Two of these plates carry a vehicle's track frame, one on each side of a 19.05 mm core. The frame swings about the sprocket's axis, which is the datum; positions are (forward, up) in mm.

- Core: M8 bolts at (236, 85), (237, 62), (157, 70) and (158, 49).
- Hub flange on the outer face: 96 across, six M6 screws on an 80 circle, the first level with the axis.
- The sprocket, 12.7 thick, turns midway between the plates, 3.2 from each. Its hub, 42 across, turns through the plate.
- A sliding tongue in the core, between 96 and 131 up and from 176 forward, must not leave it sideways.
- The track's inner lugs pass 63 from the axis behind and below it. Above, they climb away forward, through (0, 100) and (40, 135).
- A drum 158 across turns about the datum, 7.5 outside the core's face.
- The lift drive puts in 110 N m at most, possibly all through one plate.
- Mud and stones. Four a year.

The drum leaves 7.5 mm, so I take 6.35 mm S235 plate, laser-cut, which clears it by 1.1 mm.

Round the axis it is a disc of 108 mm. That carries the whole hub flange and stays 9 mm inside the track's lugs. A 48 mm hole clears the sprocket's hub by 3 mm. The six M6 threads are cut in the plate itself, since there is no room for nuts behind it; at 110 N m each screw takes only 460 N.

From the disc an arm runs forward over the core's four bolts, blended in below with a 20 mm radius. Where its outline meets the disc, two shallow corners of about 15 and 21 degrees stay sharp, which does no harm at the low stress here. Where it leaves the disc it is about 64 mm high, and the full 110 N m gives 25 MPa there. Its upper edge rises to 112 mm at the front and so overlaps the sliding tongue and keeps it in the core.

Two further 9 mm holes lie between the bolts.

The model, in build123d:

```python
"""Beam plate. The origin is the sprocket's axis; x runs backward, so forward is -x, and y runs up."""

import math
from build123d import *

STOUT = 6.35
CLEAR = {3: 3.4, 4: 4.5, 5: 5.5, 6: 6.6, 8: 9, 10: 11}
BEAM_BOLTS = [(-236, 85), (-237, 62), (-157, 70), (-158, 49)]
FRAME_PCD = 80


def polar(r, angle, centre=(0, 0)):
    return centre[0] + r * math.cos(math.radians(angle)), centre[1] + r * math.sin(math.radians(angle))


def circle_of(pcd, count, first=0, centre=(0, 0)):
    return [polar(pcd / 2, first + 360 * k / count, centre) for k in range(count)]


def bearing_to(a, b):
    return math.degrees(math.atan2(b[1] - a[1], b[0] - a[0]))


def outline(points, r=0):
    """A polygon with its corners rounded by r, or each by its own third number."""
    area = sum(a[0] * b[1] - b[0] * a[1] for a, b in zip(points, [*points[1:], points[0]]))
    points, corners = list(points)[:: 1 if area > 0 else -1], []
    for a, p, b in zip([points[-1], *points], points, [*points[1:], points[0]]):
        radius, turn = p[2] if len(p) > 2 else r, math.remainder(bearing_to(p, b) - bearing_to(a, p), 360)
        back = radius * math.tan(math.radians(abs(turn)) / 2)
        corners.append((polar(back, bearing_to(p, a), p), polar(1, bearing_to(a, p)), polar(back, bearing_to(p, b), p)))
    edges = []
    for (start, heading, end), following in zip(corners, [*corners[1:], corners[0]]):
        if math.dist(start, end) > 1e-6:
            edges.append(Edge.make_tangent_arc(start, heading, end))
        if math.dist(end, following[0]) > 1e-6:
            edges.append(Edge.make_line(end, following[0]))
    return Face(Wire(edges))


def discs(d, points=((0, 0),)):
    return Sketch([Face(Wire.make_circle(d / 2, Plane((*p, 0)))) for p in points])


def blended(faces, r):
    """The faces as one, with the hollow corners rounded, save shallow ones."""
    with BuildSketch() as sketch:
        for face in faces:
            add(face)
        face = sketch.face()
        around = lambda v: sum(face.is_inside(polar(0.3, a, tuple(v))) for a in range(5, 360, 15))
        fillet([v for v in sketch.vertices() if around(v) > 13], r)
    return sketch.sketch


def slab(sketch, z0, z1, plane=Plane.XY, mode=Mode.ADD):
    """Extrudes a sketch between two heights over a plane."""
    extrude(plane.offset(z0).location * sketch, amount=z1 - z0, dir=plane.z_dir, mode=mode)


def cut(sketch, z0, z1, plane=Plane.XY):
    slab(sketch, z0, z1, plane, Mode.SUBTRACT)


with BuildPart() as part:
    slab(blended([outline([(-258, 50, 3), (-78, 31), (-44, -28), (20, 48), (-40, 92, 20), (-255, 112, 3)]), discs(108)], 20), 0, STOUT)
    cut(discs(48), 0, STOUT)
    cut(discs(6, circle_of(FRAME_PCD, 6)), 0, STOUT)
    cut(discs(CLEAR[8], [*BEAM_BOLTS, (-179, 89), (-183, 58)]), 0, STOUT)

result = part.part
```
